A planetary stage sits on the end of a worm gearbox's barrel. Its fixed housing is wanted. Distances are from the barrel's end face, towards the handwheel.

- Barrel: end face 140 mm across, bore 80 mm; six M8 threads on a 98 mm circle.
- Worm bearing: outer ring ends at −10.25, to be held there against 41.7 kN. Its cage runs free within 70 mm.
- Planet carrier: hub 52 mm across, from −8 to 26; plate 92 mm across, from 26 to 42.
- Ring gear: 135.84 mm outside, 113.7 mm inside the teeth, from 38 to 70. It must be held against 290 Nm, and has four 4 mm holes on a 128 mm circle.
- Lid: seats at 92, with a 135.94 mm register 3 mm long, and eight M6 screws on a 148 mm circle.
- The ring gear is fitted before the drum goes on the barrel.
- Greased inside, weather outside.
- 200 a year.

The drum is a thrust cover and a gear case in one. Its 79.94 mm spigot holds the bearing ring and centres the drum. Six M8 screws carry 7 kN each. The ring presses on the spigot's end between 70 and 80 mm, so the screws' line lies 11.5 mm outside the load, and the 14 mm end wall bends to only about 58 MPa. Ductile iron, sand cast as a cup and turned, does this well.

The screws must go in through the ring gear, and 14.8 mm washers on the 98 mm circle just pass its 113.7 mm opening. Their 8 mm heads on 2 mm washers end at 24, clear of the carrier's plate at 26.

A 120 mm bore leaves a shoulder at 38 for the ring gear, and a 136 mm bore takes ring and lid. Four spring pins hold the ring: 290 Nm / 0.064 m / 4 = 1.1 kN each. Their holes run right through, and the barrel's face closes them. The outer wall is 12 mm thick, to hold the M6 threads. Their 5 mm core holes are blind, 18 mm deep for 14 mm of thread. Drilled through, they would run 92 mm down the wall and open to the weather outside the barrel's face.

CAD program (FreeCAD, mm):

```python
"""Drum. z runs along the worm towards the handwheel; the barrel's end face, from which the brief measures, is at z = 130."""

import math
import FreeCAD as App
import Part
from FreeCAD import Vector

CLEAR = {6: 6.6, 8: 9, 12: 13.5}
SHOULDER = 100
BEARING_OD = 80
BEARING_T = 19.75
CUP_CLEAR = 70
SPIGOT_END, SPIGOT = SHOULDER + BEARING_T, BEARING_OD - 0.06  # the spigot holds the bearing's outer ring
BARREL_END = 130
DRUM_D = 160
DRUM_END = 222
LID_CIRCLE = 148
DRUM_WALL = 14
DRUM_ROOM = 136
DRUM_STEP = 120
DRUM_CIRCLE = 98  # the drum's screws and washers pass through the ring gear
RING_AT = 168
RING_PIN = (4, 45)
RING_PINS = 4
RING_CIRCLE = 128


def polar(r, degrees):
    return r * math.cos(math.radians(degrees)), r * math.sin(math.radians(degrees))


def circle(d, count, start=0):
    return [polar(d / 2, start + 360 * k / count) for k in range(count)]


DRUM_PLACES = circle(DRUM_CIRCLE, 6)
LID_PLACES = circle(LID_CIRCLE, 8)
RING_PLACES = circle(RING_CIRCLE, RING_PINS, 22.5)
THREAD_DEPTH = {"base": 24, "mount": 29, "cover": 13, "barrel": 22, "lid": 14, "pointer": 12, "gland": 22, "puller": 30}


def turned(*points):
    """A solid of revolution about z, from (diameter, z) corners."""
    corners = [Vector(d / 2, 0, z) for d, z in points]
    face = Part.Face(Part.makePolygon(corners + corners[:1]))
    return face.revolve(Vector(0, 0, 0), Vector(0, 0, 1), 360)


def drilled(places, d, top, depth):
    """Cylinders of diameter d, from z = top down to the depth."""
    return [Part.makeCylinder(d / 2, depth, Vector(x, y, top - depth)) for x, y in places]


wall = BARREL_END + DRUM_WALL
drum = turned((CUP_CLEAR, SPIGOT_END), (SPIGOT, SPIGOT_END), (SPIGOT, BARREL_END), (DRUM_D - 2, BARREL_END), (DRUM_D, BARREL_END + 1), (DRUM_D, DRUM_END), (DRUM_ROOM + 1, DRUM_END), (DRUM_ROOM, DRUM_END - 0.5),
              (DRUM_ROOM, RING_AT), (DRUM_STEP, RING_AT), (DRUM_STEP, wall), (CUP_CLEAR, wall))
holes = drilled(RING_PLACES, RING_PIN[0], RING_AT, RING_AT - BARREL_END)  # drilled through from the shoulder, where the barrel's face covers them
holes += drilled(DRUM_PLACES, CLEAR[8], wall, DRUM_WALL)
holes += drilled(LID_PLACES, 6, DRUM_END, THREAD_DEPTH["lid"])
holes += drilled(LID_PLACES, 5, DRUM_END, THREAD_DEPTH["lid"] + 4)  # blind: a through hole would open to the weather
for hole in holes:
    drum = drum.cut(hole)

result = drum
Part.show(result)
```
